- Closes the rear of a robot joint over its circuit board and wires; comes off for service.
- Datum: the joint's axis is z; x points along a side branch; z = 0 where they cross.
- Housing: a 90 mm barrel with a 2.4 mm wall. Its rim is cut at 22°, crosses the axis at z = 30 and is highest toward the branch. From x = 29 on, the branch's blend comes right up to the rim.
- A soft gasket 1.5 mm thick lies on the rim and must be squeezed to 1.0 mm.
- Three posts with M3 threads, tops at z = 51.6, 37 mm from the axis at 60°, 180° and 300°.
- A wire holder on the axis reaches z = 54.
- Splashes, dust, knocks from the side; people brush against it.
- Two to an arm, 5,000 a year.

The posts, not the gasket, should stop this cover, so that the squeeze is the same every time. Three pockets have 2 mm floors that sit on the posts at z = 51.6, with 3.4 mm holes; the screw heads lie sunk in them, out of people's way.

PP is tough and stands up to workshop fluids, and 5,000 a year pays for a mould. The wall is 2 mm, the sides lean 2° for release, and the mould parts along the slanted rim. The crown rises to z = 58.5, so its inside clears the wire holder by 2.5 mm. A 9 mm radius rounds the top edge.

A side knock must not shift the cover on its soft gasket. So a lip goes round the rim with a skirt 2.5 mm deep, 0.2 mm clear of the barrel. The skirt runs out between x = 23 and 27, before the branch's blend would be in its way.

Lip and skirt are centred on the joint's axis, so the gap is even all round: 0.2 mm at the lip, 0.3 mm at the skirt's edge. Raised square to the slanted rim by the gasket's 1.0 mm, their middle would lie 0.37 mm off the axis, away from the branch. That would leave only 0.03 mm at the skirt's ends, less than a moulding of this size varies by, so the cover might jam; opposite the branch it would leave 0.6 mm, too much to take a knock before the screws do. So they sit 0.40 mm further up the rim's slant, which keeps the gasket at 1.0 mm; moved level, they would squeeze it to 0.86 mm.

The gasket is cut square to the slant, so opposite the branch its top leans 0.56 mm outward, into the skirt's way. Its designer is asked to cut its outer edge 0.4 mm inside the rim's, which brings the top just inside the skirt.

The model, in FreeCAD:

```python
"""Large cap."""

import math
import FreeCAD as App
import Part
from FreeCAD import Vector

CLEAR = {3: 3.4}
DECK_Z = 11
DECK_T = 3
POSTS = (60, 180, 300)
LOWER_STANDOFF = 8
BOARD_Z = DECK_Z + DECK_T + LOWER_STANDOFF
BOARD_T = 1.6
BOARD_TOP = BOARD_Z + BOARD_T
CAP_WALL, CAP_DRAFT, CAP_CROWN, CAP_LIP, CAP_LIP_HIGH, CAP_NOTCH, NOTCH_BLEND = 2, 2, 1.5, 1.4, 3, 7, 0.8
SKIRT_HIGH, SKIRT_PLAY, SKIRT_OPEN = 2.5, 0.2, 50
GASKET_FITTED = 1

R = 45  # of barrel and branch
RIM = (30, 22)  # the slanted rear rim: height on the axis, angle
CAP = (58.5, 9, 28)  # top, edge radius, length of the standoffs under it
POST_R = 37  # of standoffs and cap screws


def tan(angle):
    return math.tan(math.radians(angle))


def polar(radius, angle):
    return radius * math.cos(math.radians(angle)), radius * math.sin(math.radians(angle))


RIM_LOW = RIM[0] - R * tan(RIM[1])
CAP_SEAT = BOARD_TOP + CAP[2] + CAP_WALL
AXIS = Vector(0, 0, 1)


def spoke(start, end, wide, z):
    """The plan of a boss whose middle is at x = start, and which runs out into a wall."""
    half = wide / 2
    a, b = Vector(start, -half, z), Vector(end, -half, z)
    c, d = Vector(end, half, z), Vector(start, half, z)
    return Part.Wire([
        Part.LineSegment(a, b).toShape(),
        Part.Arc(b, Vector(end + half, 0, z), c).toShape(),
        Part.LineSegment(c, d).toShape(),
        Part.Arc(d, Vector(start - half, 0, z), a).toShape(),
    ])


def rim_plane(lift=0):
    """The lift is square to the plane, but the origin stays on the joint's axis."""
    height = RIM[0] + lift / math.cos(math.radians(RIM[1]))
    return App.Placement(Vector(0, 0, height), App.Rotation(Vector(0, 1, 0), -RIM[1]))


def rim_ellipse(radius, z):
    """Where the slanted rim's plane cuts a cylinder."""
    center = Vector(0, 0, z)
    major = center + Vector(radius, 0, radius * tan(RIM[1]))
    minor = center + Vector(0, radius, 0)
    return Part.Wire([Part.Ellipse(major, minor, center).toShape()])


def cap_side(z):
    return R + 0.6 - (z - RIM_LOW) * tan(CAP_DRAFT)


def cap_profile(inset):
    top, edge = CAP[0] - inset, CAP[1] - inset
    low, brim = RIM_LOW - 5, top - CAP_CROWN
    skirt = lambda z: cap_side(z) - inset

    # The crown's arc has its center on the axis
    crown_r = (skirt(brim) ** 2 + CAP_CROWN ** 2) / (2 * CAP_CROWN)
    crown_z = top - crown_r

    # Center of the rounded edge, which touches the crown and the side
    lean = tan(CAP_DRAFT)
    a = skirt(crown_z) - edge / math.cos(math.radians(CAP_DRAFT))
    k = 1 + lean ** 2
    rise = (a * lean + math.sqrt((a * lean) ** 2 - k * (a ** 2 - (crown_r - edge) ** 2))) / k
    edge_x, edge_z = a - rise * lean, crown_z + rise
    turn = math.degrees(math.atan2(rise, edge_x))

    def on_circle(x, z, radius, angle):
        dx, dz = polar(radius, angle)
        return Vector(x + dx, 0, z + dz)

    foot, tip = Vector(0, 0, low), Vector(0, 0, top)
    crown_end = on_circle(edge_x, edge_z, edge, turn)
    side_top = on_circle(edge_x, edge_z, edge, CAP_DRAFT)
    side_low = Vector(skirt(low), 0, low)
    return Part.Face(Part.Wire([
        Part.LineSegment(foot, tip).toShape(),
        Part.Arc(tip, on_circle(0, crown_z, crown_r, (turn + 90) / 2), crown_end).toShape(),
        Part.Arc(crown_end, on_circle(edge_x, edge_z, edge, (turn + CAP_DRAFT) / 2), side_top).toShape(),
        Part.LineSegment(side_top, side_low).toShape(),
        Part.LineSegment(side_low, foot).toShape(),
    ]))


def notch_edges(body, angle):
    """The upper outline of the notch at an angle, without the joints in its wall."""
    edges = []
    for e in body.Edges:
        p = App.Rotation(AXIS, -angle).multVec(e.CenterOfMass)
        if p.z > CAP_SEAT + 0.1 and p.x > 30 and abs(p.y) < 5 and abs(p.x - POST_R) > 0.1:
            edges.append(e)
    return edges


def cap_body(inset=0):
    """The cap's outside, or with an inset the room inside it."""
    body = cap_profile(inset).revolve(Vector(0, 0, 0), AXIS, 360)
    wide, floor, high = CAP_NOTCH + 2 * inset, CAP_SEAT - inset, 12
    for angle in POSTS:
        notch = Part.makeLoft([
            spoke(POST_R, R + 6, wide, floor),
            spoke(POST_R, R + 6, wide + 2 * high * tan(3), floor + high),
        ], True, True)
        notch.rotate(Vector(0, 0, 0), AXIS, angle)
        body = body.cut(notch)
        if not inset:
            body = body.makeFillet(NOTCH_BLEND, notch_edges(body, angle))
    if not inset:
        seat = rim_plane(GASKET_FITTED)
        sections = lambda *rows: [rim_ellipse(R + over, seat.Base.z + rise) for rise, over in rows]
        lip = Part.makeLoft(sections((-SKIRT_HIGH - 1, CAP_LIP - 0.12), (0, CAP_LIP), (CAP_LIP_HIGH - 1.2, CAP_LIP - 0.1),
                                     (CAP_LIP_HIGH - 0.4, CAP_LIP - 0.5), (CAP_LIP_HIGH + 0.5, -1.8)), True, True)
        body = body.fuse(lip)
        below = Part.makeBox(200, 200, 100, Vector(-100, -100, -100 - SKIRT_HIGH))
        body = body.cut(below.transformed(seat.toMatrix()))
        # The lip's skirt goes over the housing's rim, takes side knocks and holds the gasket; it runs out toward the branch.
        body = body.cut(Part.makeLoft(sections((-SKIRT_HIGH - 1, SKIRT_PLAY + 0.12), (0, SKIRT_PLAY)), True, True))
        start, far = polar(R, SKIRT_OPEN)[0], 2 * R
        corners = [(start, 0), (far, 0), (far, -2 * SKIRT_HIGH), (start - 4 * SKIRT_HIGH, -2 * SKIRT_HIGH), (start, 0)]
        opening = Part.Face(Part.makePolygon([Vector(x, -far, z) for x, z in corners])).extrude(Vector(0, 2 * far, 0))
        body = body.cut(opening.transformed(seat.toMatrix())).removeSplitter()
    return body


def make_cap():
    cap = cap_body().cut(cap_body(CAP_WALL))
    for angle in POSTS:
        x, y = polar(POST_R, angle)
        cap = cap.cut(Part.makeCylinder(CLEAR[3] / 2, 3 * CAP_WALL, Vector(x, y, CAP_SEAT - 1.5 * CAP_WALL)))
    return cap


result = make_cap()
Part.show(result)
```
